Welding current leaves a positioner's turning table through a brush, and must not get into the head that carries the brush. This part separates the two. Positions are from the brush's centreline and the head's top face.

- Head: upright front wall, flat up to 16 mm below the top, with M6 threads 27.5 mm to each side, 23 mm below the top. Their washers are 12 mm across.
- Brush holder: 37 mm wide, from 1 mm below to 29 mm above the top, with M4 threads 9 mm to each side, 14 mm above.
- Behind the holder lies a live steel strip. Its tongue, 14 mm wide, hangs to 42.5 mm below the top.
- At least 14 mm of surface between live metal and the head's screws, and 5 mm between live metal and the wall.
- The brush spring presses down with 28 N, 20.5 mm in front of the strip's back.
- The table turns 53 mm above the top.
- Spatter and conducting dust; 300 a year.

G10 glass laminate insulates and, unlike a thermoplastic, doesn't melt where spatter lands. At 300 a year a plate milled from sheet needs no mould.

It measures 76 × 62 × 5 mm. The upper half stands above the head and backs the whole holder, up to 30 mm. The lower half lies on the wall and ends 9 mm below the M6 screws.

Distance along the surface decides the layout. In front, from the M6 washers to the live tongue, it is 27.5 − 6 − 7 = 14.5 mm. Behind, the M4 heads end 10 mm above the head's top and the wall's contact 16 mm below it, so 26 mm lie between.

The tongue hangs lower than the plate, and there the 5 mm thickness holds it off the wall. The spring's 28 N × 20.5 mm = 0.6 N m is little for this section. Holes are 6.6 and 4.5 mm.

The model, in CadQuery:

```python
"""Brush insulator.

The origin is the middle of the face on the head's wall, with y up and z toward the holder.
The brush's centreline lies at x = 1, and the head's top at y = 1.
The constants in X and Z are the whole machine's: there the centreline is X = -151, and the head's top Z = 510.
"""

import cadquery as cq

CLEAR = {3: 3.4, 4: 4.5, 5: 5.5, 6: 6.6, 8: 9, 10: 11, 12: 13.5}
INSULATOR_X, INSULATOR_Z, INSULATOR_W, INSULATOR_H, INSULATOR_T = -152, 509, 76, 62, 5
BRUSH_X = -151
INSULATOR_SCREWS = [(BRUSH_X + side * 27.5, 487) for side in (-1, 1)]  # their washers stay 14 from what carries the welding current
HOLDER_Z = 509
HOLDER_H = 30
HOLDER_SCREW_PITCH = 18

INSULATOR_HOLES = {6: [(x - INSULATOR_X, z - INSULATOR_Z) for x, z in INSULATOR_SCREWS],
                   4: [(BRUSH_X + side * HOLDER_SCREW_PITCH / 2 - INSULATOR_X, HOLDER_Z + HOLDER_H / 2 - INSULATOR_Z) for side in (-1, 1)]}

plate = (
    cq.Workplane("XY")
    .rect(INSULATOR_W, INSULATOR_H)
    .extrude(INSULATOR_T)
    .edges("|Z")
    .fillet(1)
)
for d, spots in INSULATOR_HOLES.items():
    holes = cq.Workplane("XY").pushPoints(spots).circle(CLEAR[d] / 2).extrude(INSULATOR_T)
    plate = plate.cut(holes)

result = plate
```
